The ball of a robot hand's thumb needs a soft cover that grips, yet leaves the two joints beneath it free to swing by 80 and 90 degrees. From the thumb's second base joint (mm, z along the thumb, y back), the cover is held by a plastic bone 12 wide, from y −7 to 4.2, which runs from z 5 to the next joint at z 50 and has notches 0.6 deep in its sides at z 24; the joint's fork, with its screw head, stands out to y −9.7 in front and must move freely under the cover. The first base joint lies alongside: with the thumb swung fully in, its axis is 12 to the inner side, and the screw head of its upper bearing reaches z 17.2. A full 0.5 kg can may rest on the ball. It has to come off by hand when torn; indoors, five a year.

Only the bone can hold this cover, because everything below it moves. So the upper part is a closed sleeve round the bone, with inner ribs that sit in the notches, and the front runs on downward as a free flap over the joints. The closed part ends at z 19, which leaves 1.8 mm to the first joint's upper screw head. The flap's inner face lies at y −10.3, which clears the fork's screw head by 0.6 mm while nothing presses on the ball. The can's 5 N push the flap, only 2.3 mm thick there, onto the head and the fork, and the joint then rubs on it; talc on the inner face keeps it from clinging. On the outer side it continues as a skirt, cut away aslant toward the back.

The ball is fullest near the joint, about 25 mm wide and 12.6 mm to the front, and narrows to 16.4 mm at the upper end. That end stops 6 mm short of the next joint, with its front bevelled to make room for bending.

I take silicone of Shore 00-30, soft enough for the can to sink in and for the flap to fold when it meets the palm. It is cast cold in a printed mould over a core that has the bone's shape above z 19 and below that fills the hollow behind flap and skirt. A small bead down the ball is where the mould parts.

The model, in FreeCAD:

```python
"""Thumb pad. A sleeve whose front runs on as the ball of the thumb, over both base joints."""

import math
import FreeCAD as App
import Part
from FreeCAD import Vector

BONE_W, BONE_FRONT, BONE_BACK, BONE_ROUND = 12, 7, 4.2, (4.5, 0.6)
SKIN_W, SKIN_FRONT, SKIN_BACK, SKIN_ROUND = 16.4, 10, 6.2, (6.5, 2.6)
SKIN_EDGE = 2.4
STRETCH = 0.04
GRIP_DEPTH = 0.6
GRIP_FIRST = 24
THUMB_FIRST = 50
THUMB_PAD = [(-13.5, 8.5, 11.8), (-10, 11.2, 12.4), (-3, 12.4, 12.6), (10, 11.8, 12.6), (25, 10.3, 11.9), (38, 9.2, 10.6), (44, 8.2, 10)]  # z, half width, front
THUMB_SEAM, SEAM_R = (6.5, 7.5, 6.3, 3.8), 0.4  # a mould seam runs down the ball: its x at the four rows from the fullest upward
FLAP_Y, FLAP_END, SKIRT_X, SKIRT_Y, SKIRT_Z = -10.3, 19, 6.5, -7.5, -6


def outline(corners):
    """A closed wire in XY; a corner is (u, v) or (u, v, its own radius)."""
    points = [Vector(c[0], c[1], 0) for c in corners]
    bends = []
    for i, c in enumerate(corners):
        p = points[i]
        if len(c) < 3:
            bends.append((p, None, p))
            continue
        a = (points[i - 1] - p).normalize()
        b = (points[(i + 1) % len(points)] - p).normalize()
        half = a.getAngle(b) / 2
        reach = c[2] / math.tan(half)
        middle = p + (a + b).normalize() * (c[2] / math.sin(half) - c[2])
        bends.append((p + a * reach, middle, p + b * reach))
    edges = []
    for i, (start, middle, end) in enumerate(bends):
        edges.append(Part.LineSegment(bends[i - 1][2], start).toShape())
        if middle is not None:
            edges.append(Part.Arc(start, middle, end).toShape())
    return Part.Wire(edges)


def along_x(wire, span):
    """Extrudes an outline in (y, z) between two values of x."""
    face = Part.Face(wire)
    face.Placement = App.Placement(Vector(span[0], 0, 0), App.Rotation(Vector(1, 1, 1), 120))
    return face.extrude(Vector(span[1] - span[0], 0, 0))


def along_y(wire, span):
    """Extrudes an outline in (x, z) between two values of y."""
    face = Part.Face(wire)
    face.Placement = App.Placement(Vector(0, span[0], 0), App.Rotation(Vector(1, 0, 0), 90))
    return face.extrude(Vector(0, span[1] - span[0], 0))


def section(width, front, back, radii):
    """A digit's section: round in front, nearly square behind."""
    return outline([(-width / 2, -front, radii[0]), (width / 2, -front, radii[0]), (width / 2, back, radii[1]), (-width / 2, back, radii[1])])


def bone_section(less=0):
    return section(BONE_W - 2 * less, BONE_FRONT - less, BONE_BACK - less, [r - less for r in BONE_ROUND])


def grip(z):
    """The ribs of a skin that sit in the notches in the sides of a bone."""
    play = 0.1
    inner, outer = BONE_W / 2 - GRIP_DEPTH + play, BONE_W / 2 + 0.4
    return [
        along_y(outline([(side * outer, z - 2 + play), (side * inner, z - 1 + play), (side * inner, z + 1 - play), (side * outer, z + 2 - play)]), (-2.4 + 2 * play, 3 - 2 * play))
        for side in (-1, 1)
    ]


def ease_front(z, way):
    return along_x(outline([(-BONE_FRONT + 1.5, z), (-SKIN_FRONT - 1, z), (-SKIN_FRONT - 1, z + way * SKIN_EDGE * 1.2)]), (-SKIN_W, SKIN_W))


r = SKIN_ROUND[0] - 1
curve = Part.BSplineCurve()
curve.interpolate([
    Vector(x, r - front - math.sqrt(r * r - max(x + r - half, 0) ** 2) + SEAM_R / 3, z)
    for x, (z, half, front) in zip(THUMB_SEAM, THUMB_PAD[2:])
])
seam = curve.toShape()
start = seam.valueAt(seam.FirstParameter)
tangent = seam.tangentAt(seam.FirstParameter)
bead = Part.makeCircle(SEAM_R, start, tangent)
bead.rotate(start, tangent, 90)  # the circle's start point lies inside the pad

sections = [section(2 * half, front, SKIN_BACK, (r, SKIN_ROUND[1])).translated(Vector(0, 0, z)) for z, half, front in THUMB_PAD]
pad = Part.makeLoft(sections, True, False, False, 8)
pad = pad.fuse(Part.Wire([seam]).makePipeShell([Part.Wire([bead])], True, False))
pad = pad.cut(along_x(outline([(FLAP_Y, -20), (FLAP_Y, FLAP_END, 3), (10, FLAP_END), (10, -20)]), (-SKIN_W, SKIRT_X)))
pad = pad.cut(along_x(outline([(SKIRT_Y, -20), (SKIRT_Y, SKIRT_Z, 10), (SKIN_BACK, FLAP_END), (10, FLAP_END), (10, -20)]), (SKIRT_X, SKIN_W)))  # the outer side hangs down as a skirt
pad = pad.cut(Part.Face(bone_section(STRETCH)).extrude(Vector(0, 0, THUMB_FIRST)))
pad = pad.multiFuse(grip(GRIP_FIRST))
pad = pad.cut(ease_front(THUMB_PAD[-1][0], -1))

result = pad
Part.show(result)
```
